A 14 kg battery stands on the deck of a driverless vehicle and has to stay there when the vehicle hits something. Origin: the middle of the battery's underside.
- Battery: 296 mm long in y, 250 high. Low walls already hold it in x.
- Screws: M6 in the deck at y ±168, x = 0.
- Cable holes in the deck, with their grommets, begin 16 mm from x = 0, on the vehicle's inner side.
- On top, a carrying handle begins 27 mm from x = 0.
- A soft pad, 6 mm thick, goes between part and battery; it should be pressed to 4 mm.
- Shock: 280 N, upward or along y.
- A fitter changes the battery through a door, so two screws at most.
- 150 a year.

A single band over the battery holds it down and sideways with two screws. I fold it as a hat from 2 mm galvanised sheet, 30 mm wide, which just misses the cable holes and leaves 12 mm to the handle.

The legs stand 299 mm apart inside, so a 296 mm battery goes under with 1.5 mm on each side. The top is 254 mm up: the 6 mm pad is squeezed to 4, which stops rattle and takes up the battery's tolerance.

Upward shock loads each foot with 140 N. From the leg's middle to the washer's edge is about 11.5 mm, so the foot bends with 1.6 N m. Over 30 x 2 mm that is about 80 MPa, well inside what the sheet bears. Coated sheet needs no painting, and folding needs no tool of its own.

The part in CadQuery (millimetres):

```python
"""Battery strap."""

import cadquery as cq

BRACKET_T = 2
BATTERY = (150, 296, 250)
STRAP_W = 30
STRAP_SCREW_Y = 168
CUSHION_GAP = 4
CLEAR = {3: 3.4, 4: 4.5, 5: 5.5, 6: 6.6, 8: 9, 10: 11}  # ISO 273 medium
BOTH = (-1, 1)

half, foot, high = BATTERY[1] / 2 + 1.5, STRAP_SCREW_Y + 10, BATTERY[2] + CUSHION_GAP
outer, top = half + BRACKET_T, high + BRACKET_T

strap = (
    cq.Workplane("YZ")
    .polyline([
        (-foot, 0), (-half, 0), (-half, high), (half, high), (half, 0), (foot, 0),
        (foot, BRACKET_T), (outer, BRACKET_T), (outer, top),
        (-outer, top), (-outer, BRACKET_T), (-foot, BRACKET_T),
    ])
    .close()
    .extrude(STRAP_W / 2, both=True)
)

# The inside radii of the bends are one thickness
for s in BOTH:
    for y, z, r in [
        (outer, BRACKET_T, BRACKET_T),
        (half, 0, 2 * BRACKET_T),
        (half, high, BRACKET_T),
        (outer, top, 2 * BRACKET_T),
    ]:
        strap = strap.edges(cq.selectors.NearestToPointSelector((0, s * y, z))).fillet(r)

strap = strap.cut(
    cq.Workplane("XY")
    .pushPoints([(0, s * STRAP_SCREW_Y) for s in BOTH])
    .circle(CLEAR[6] / 2)
    .extrude(BRACKET_T)
)

result = strap
```
